Four lamps light the view of an underwater vehicle, and each needs a holder on the frame.

Datum is the lamp's axis, pointing forward. The lamp's body is 28 mm in diameter for 36 mm behind its head; the head is 36 mm in diameter and 24 mm long with its taper. It weighs 0.12 kg and must come out forward, and be turned or shifted by hand before it is fixed.

The frame is a flat 15 mm plate, parallel to the axis, with its face 20 mm to one side. It has two 3.4 mm holes, 10 mm apart along the axis, with screws from the far side.

Somebody will lean on a lamp: take 50 N sideways at its front, 41 mm ahead of the point midway between those holes. Salt water. Eight a year.

The lamp has to slide and turn, then hold, so the holder is a slit ring closed by one M3 bolt. The bore is 28.1 mm, the slit 1.5 mm, and the outside 36 mm, level with the lamp's head. A length of 32 mm uses most of the plain body.

PETG is printed: it takes salt water, gives enough to clamp, and needs no tooling.

A foot, 16 mm wide, reaches the frame. Two brass M3 inserts, 5 mm long, take the screws, since printed threads would wear. With 50 N at the front the holder tips about the foot's rear end, and the front insert sees about 110 N, which is modest for a melted-in insert.

The ears for the bolt stand at the front end only, where a tool reaches them. The holder prints with that end on the bed, so the ears need no support.

CAD program (build123d, mm):

```python
"""Lamp holder. A slit ring on a foot toward +x. Its ears stand toward -y at the lamp's head."""

from build123d import *

SIDES = (-1, 1)
CLEAR = {2: 2.4, 2.5: 2.9, 3: 3.4, 4: 4.5, 5: 5.5, 10: 10.2}  # clearance drills
UPRIGHT_IN = 144
LAMP_X = 124
LAMP_D = 28
HOLDER_L = 32
HOLDER_D = 36
HOLDER_FOOT = 16
HOLDER_SCREW = 5
HOLDER_EAR = 26
HOLDER_EAR_W = 10
HOLDER_EAR_L = 10
HOLDER_SLIT = 1.5
HOLDER_BOLT = 22
DOWN = (Align.CENTER, Align.CENTER, Align.MAX)


def facing(origin, normal):
    return Location(Plane(origin, z_dir=normal))


HOLDER_BACK = UPRIGHT_IN - LAMP_X
HOLDER_BOLT_Z = (HOLDER_L - HOLDER_EAR_L) / 2
HOLDER_TAPS = [facing((HOLDER_BACK, 0, s * HOLDER_SCREW), (1, 0, 0)) for s in SIDES]

with BuildPart() as holder:
    with BuildSketch():
        Circle(HOLDER_D / 2)
        Rectangle(HOLDER_BACK, HOLDER_FOOT, align=(Align.MIN, Align.CENTER))
    extrude(amount=HOLDER_L / 2, both=True)
    with Locations((0, 0, HOLDER_BOLT_Z)):
        Box(HOLDER_EAR_W, HOLDER_EAR, HOLDER_EAR_L, align=(Align.CENTER, Align.MAX, Align.CENTER))
    Hole(LAMP_D / 2 + 0.05)
    Box(HOLDER_SLIT, HOLDER_EAR, HOLDER_L, align=(Align.CENTER, Align.MAX, Align.CENTER), mode=Mode.SUBTRACT)
    with Locations(facing((0, -HOLDER_BOLT, HOLDER_BOLT_Z), (1, 0, 0))):
        Hole(CLEAR[3] / 2)
    with Locations(HOLDER_TAPS):
        Cylinder(4 / 2, HOLDER_BACK, align=DOWN, mode=Mode.SUBTRACT)  # for an M3 heat-set insert

result = holder.part
```
